- Two such bars carry a guide roller at the end of a hand-set arm on a sewer crawler.
- Datum: the arm's pivot; distances run along the arm.
- Lower arm: a flat face with guide lips 24.6 mm apart and 5 mm high, from 32 to 122 mm, and M6 threads at 81, 94 and 107 mm. The pivot's hub and its screw heads reach 24.3 mm out.
- A cross piece ties both bars, from 139 to 181 mm: a 6 mm pin at 146 mm, M6 threads at 159 and 172 mm.
- Roller axle: at 244 mm, 18 mm toward the nose from the arm's centre line, held by an M6 screw.
- The arm's reach must be changeable in steps.
- Load at the roller: 45 N across the arm, or 26 N across with 260 N along it toward the pivot; then the pivot slips.
- Wet and gritty. 120 a year.

The pin and the threads of lower arm and cross piece lie at a 13 mm pitch, so a row of eleven equal holes from 42 to 172 mm serves them all. Moving the bar by one hole changes the reach by 13 mm.

It is flat work: 8 mm 6061-T6 cut by laser, with the row drilled in a jig. A width of 24 mm slides between the lips with 0.3 mm each side. The lips take the turning moment, so one M6 bolt to the lower arm is enough.

If one bar took all 45 N, the section at the 107 mm bolt would carry 45 x 137 = 6200 N mm. With a 6.6 mm hole in it that gives about 8 MPa. The 260 N, 18 mm off the row, with 26 N across give about 13.

The near end starts at 33 mm, clear of the hub. At the far end the outline steps over to the roller's axis, 18 mm off the row, with rounded corners.

CAD program (CadQuery, mm):

```python
"""Upper bar."""

import cadquery as cq

CLEARANCE = {2: 2.4, 2.5: 2.9, 3: 3.4, 4: 4.5, 5: 5.5, 6: 6.6}  # ISO 273 medium
BAR_T = 8
UPPER_W = 24
UPPER_FROM = 33
ARM_HOLE_U = [42 + 13 * k for k in range(11)]
ROLLER_U, ROLLER_V = 244, 18


def make_upper_bar():
    half = UPPER_W / 2
    # u, v and radius of each corner
    corners = [
        (UPPER_FROM, -half, 4),
        (ROLLER_U - 30, -half, 30),
        (ROLLER_U - 3, ROLLER_V - 21, 6),
        (ROLLER_U + 16, ROLLER_V - 8, 2),
        (ROLLER_U + 15, ROLLER_V + 10, 2),
        (ROLLER_U + 2, ROLLER_V + 16, 2),
        (ROLLER_U - 10, ROLLER_V + 11, 4),
        (ROLLER_U - 17, half, 4),
        (UPPER_FROM, half, 4),
    ]
    bar = cq.Workplane("XY").polyline([(u, v) for u, v, _ in corners]).close().extrude(BAR_T)
    for u, v, radius in corners:
        bar = bar.edges(cq.selectors.NearestToPointSelector((u, v, BAR_T / 2))).fillet(radius)

    return (
        bar.faces(">Z")
        .workplane(origin=(0, 0, BAR_T))
        .pushPoints([(u, 0) for u in ARM_HOLE_U] + [(ROLLER_U, ROLLER_V)])
        .hole(CLEARANCE[6])
    )


result = make_upper_bar()
```
